A gear motor's shaft comes out of both sides of a walking toy, and on each end a crank drives a leg. Distances are out from the side plate.

- Shaft end: 5.4 mm across with flats 3.7 mm apart, ending at 6.1 mm. The flats at both ends line up; the two crank pins must stand half a turn apart.
- Crank pin: 2 mm steel at 10 mm radius, with a head 3.5 mm across and 0.8 mm thick on the body side. It must stay square and tight.
- A collar 3.5 mm long on the pin needs 0.2 mm of play before the first rod, at 16.3 mm.
- The leg's hinge, 35 mm from the shaft, limits the radius to 32 mm.
- Torque: 0.1 N m when a leg is held.
- A child pushes shaft and pin fits together with at most 70 N.
- 60,000 a year.

Two push fits at a child's strength settle this part. A plain tight socket would vary too much with moulding, so I mould it in polypropylene with bores that only guide, and small crush ribs that grip. The shaft socket is 5.5 mm deep and 0.1 mm clear, with two ribs on each flat and one on each round side. About 60 N should seat it; that is to be tested.

The pin holes are 2.05 mm, with three ribs whose crests stand on 1.92 mm. Bosses make each hole 6.3 mm long, so the pin stays square, and their tops leave the collar its room. The flats let a disc go on in two positions, half a turn apart, so two equal discs can carry opposed pins. Any of the four holes at 10 mm radius can take the first pin. The other disc's pin must then lie the same way to the flats, along or across them, or the two stand only a quarter turn apart.

A web 1.8 mm thick with crossed ribs joins hub, bosses and a 36 mm rim. The rim has a V groove, which takes two slides in the mould, and an inner ring of four holes is blind.

The model, in FreeCAD:

```python
"""Crank disc. z = 0 is the inner end of its hub, 0.6 mm out from the side plate, and z points out. DISC_AT is measured from the middle of the shaft."""

import math

import FreeCAD as App
import Part
from FreeCAD import Vector

DRAFT = 0.6  # degrees, on moulded walls
LEAD_IN = 0.3
PIN_D = 2
GUIDE_D, RIB_R, RIB_LEAD = PIN_D + 0.05, 0.2, 0.6
PIN_RIBS, PIN_RIB_AT, CREST_D = 3, 1.12, 1.92  # the crests are 0.25 wide, an eighth of the bore in all
CRANK_RIB_L = 2.3
CRANK_R = 10
SHAFT_D = 5.4
SHAFT_FLATS = 3.7
SHAFT_L = 37
DISC_AT, DISC_D, DISC_RIM, DISC_RIM_IN, DISC_LIP, DISC_GROOVE = 13, 36, (5, 10), 15.4, 1, 1.4
DISC_WEB, DISC_TOP, DISC_HUB_D, DISC_NAVE_D, DISC_RIB = (5.7, 7.5), 12, 9.4, 7.6, (1, 1.5)
DISC_BOSS_D = 3.8
DISC_RINGS, DISC_HUB_ROOT = (CRANK_R / 2, CRANK_R), 0.8
DISC_BEAD_R, DISC_BEAD_W, DISC_BEAD_H = 13, 1, 0.4  # on its inner face
SOCKET_L, SOCKET_PLAY, SOCKET_R = SHAFT_L / 2 - DISC_AT, 0.1, 0.5
SOCKET_RIB_PITCH, SOCKET_RIB_L, SOCKET_BITE = 2.4, 4, 0.04  # about 60 N to push on, and under 10 MPa in the hub

ORIGIN, X, Z = Vector(0, 0, 0), Vector(1, 0, 0), Vector(0, 0, 1)


def lean(height):
    return height * math.tan(math.radians(DRAFT))


def around(shape, count):
    """Copies of a shape, evenly spaced around the z axis."""
    return [shape.rotated(ORIGIN, Z, 360 * i / count) for i in range(count)]


def core_hole(d, depth, x):
    """A moulded hole at x that runs down from the top of the disc and narrows to d."""
    return Part.makeCone(d / 2, d / 2 + lean(depth), depth, Vector(x, 0, DISC_TOP - depth))


def crush_rib(length, way):
    """A round rib that runs from the origin along way x z, and ends in a taper, which in the socket leads the shaft in."""
    rib = Part.makeCylinder(RIB_R, length).fuse(Part.makeCone(RIB_R, RIB_R / 2, RIB_LEAD, Vector(0, 0, length)))
    return rib if way > 0 else rib.rotated(ORIGIN, X, 180)


def turned(points):
    """A round piece from its half section (radius, height)."""
    outline = [Vector(x, 0, z) for x, z in points]
    return Part.Face(Part.makePolygon(outline + outline[:1])).revolve(ORIGIN, Z, 360)


def flatted(d, flats, corner, z):
    """A circle with two flats and rounded corners, at height z."""
    cy = flats / 2 - corner
    cx = math.sqrt((d / 2 - corner) ** 2 - cy ** 2)
    a = math.atan2(cy, cx)
    mid = (a + math.pi / 2) / 2
    ex, ey = d / 2 * math.cos(a), d / 2 * math.sin(a)
    mx, my = cx + corner * math.cos(mid), cy + corner * math.sin(mid)
    edges = []
    for way in (1, -1):
        p = [Vector(way * x, way * y, z) for x, y in (
            (ex, -ey), (d / 2, 0), (ex, ey), (mx, my), (cx, flats / 2),
            (-cx, flats / 2), (-mx, my), (-ex, ey))]
        edges += [
            Part.Arc(p[0], p[1], p[2]).toShape(),
            Part.Arc(p[2], p[3], p[4]).toShape(),
            Part.LineSegment(p[4], p[5]).toShape(),
            Part.Arc(p[5], p[6], p[7]).toShape(),
        ]
    return Part.Wire(edges)


r, (back, face), (web_back, web_face) = DISC_D / 2, DISC_RIM, DISC_WEB
middle = (back + face) / 2
disc = turned([
    (0, 0), (DISC_HUB_D / 2 - lean(web_back), 0), (DISC_HUB_D / 2, web_back),
    (DISC_BEAD_R - DISC_BEAD_W / 2, web_back), (DISC_BEAD_R - DISC_BEAD_W / 4, web_back - DISC_BEAD_H),
    (DISC_BEAD_R + DISC_BEAD_W / 4, web_back - DISC_BEAD_H), (DISC_BEAD_R + DISC_BEAD_W / 2, web_back), (DISC_RIM_IN - LEAD_IN, web_back), (DISC_RIM_IN, back),
    (r, back), (r, back + DISC_LIP), (r - DISC_GROOVE, middle - LEAD_IN), (r - DISC_GROOVE, middle + LEAD_IN), (r, face - DISC_LIP), (r, face),
    (DISC_RIM_IN + LEAD_IN, face), (DISC_RIM_IN - LEAD_IN, web_face), (0, web_face)])
disc = disc.makeFillet(DISC_HUB_ROOT, [
    e for e in disc.Edges if isinstance(e.Curve, Part.Circle) and abs(e.Curve.Radius - DISC_HUB_D / 2) < 0.01])

length = 2 * DISC_RIM_IN + 1
rib = Part.makeBox(length, DISC_RIB[0], DISC_RIB[1], Vector(-length / 2, -DISC_RIB[0] / 2, web_face))
disc = disc.multiFuse([rib, rib.rotated(ORIGIN, Z, 90)]).removeSplitter()

bosses = []
for ring, count, d in ((0, 1, DISC_NAVE_D), *((ring, 4, DISC_BOSS_D) for ring in DISC_RINGS)):
    height = DISC_TOP - web_face
    bosses += around(Part.makeCone(d / 2 + lean(height), d / 2, height, Vector(ring, 0, web_face)), count)
disc = disc.multiFuse(bosses).removeSplitter()

# The inner ring's holes lie over the hub and are blind
crank_floor = web_back + LEAD_IN + CRANK_RIB_L + RIB_LEAD
for ring, count, floor in ((0, 1, SOCKET_L), (DISC_RINGS[0], 4, web_face), (CRANK_R, 4, crank_floor)):
    for hole in around(core_hole(GUIDE_D, DISC_TOP - floor, ring), count):
        disc = disc.cut(hole)
for hole in around(Part.makeCylinder(GUIDE_D / 2, crank_floor, Vector(CRANK_R, 0, 0)), 4):
    disc = disc.cut(hole)
disc = disc.removeSplitter()
disc = disc.makeChamfer(LEAD_IN, [
    e for e in disc.Edges
    if isinstance(e.Curve, Part.Circle) and e.Curve.Radius < GUIDE_D and abs(e.Curve.Center.z - web_back) < 0.01])

# Each outer hole takes a crank pin, whose head and inner collar locate it.
pin_rib = crush_rib(CRANK_RIB_L, 1).translated(Vector(PIN_RIB_AT, 0, 0))
ribs = []
for rib in around(pin_rib, PIN_RIBS):
    ribs += around(rib.translated(Vector(CRANK_R, 0, web_back + LEAD_IN)), 4)
disc = disc.multiFuse(ribs).removeSplitter()
for hole in around(Part.makeCylinder(CREST_D / 2, DISC_TOP, Vector(CRANK_R, 0, 0)), 4):
    disc = disc.cut(hole)
disc = disc.removeSplitter()

# Socket for the TT gear motor's shaft, 5.4 with flats 3.7 apart: two ribs on each flat and one on each round side
sections = []
for z, grow in ((0, lean(SOCKET_L) + LEAD_IN), (LEAD_IN, lean(SOCKET_L - LEAD_IN)), (SOCKET_L, 0)):
    sections.append(flatted(SHAFT_D + SOCKET_PLAY + 2 * grow, SHAFT_FLATS + SOCKET_PLAY + 2 * grow, SOCKET_R + grow, z))
disc = disc.cut(Part.makeLoft(sections, True, True)).removeSplitter()

rib = crush_rib(SOCKET_RIB_L, -1)
flat_y = SHAFT_FLATS / 2 + RIB_R - SOCKET_BITE
side_x = SHAFT_D / 2 + RIB_R - SOCKET_BITE
places = [(x, y) for x in (-SOCKET_RIB_PITCH / 2, SOCKET_RIB_PITCH / 2) for y in (-flat_y, flat_y)]
places += [(-side_x, 0), (side_x, 0)]
disc = disc.multiFuse([rib.translated(Vector(x, y, SOCKET_L)) for x, y in places]).removeSplitter()

result = disc
Part.show(result)
```
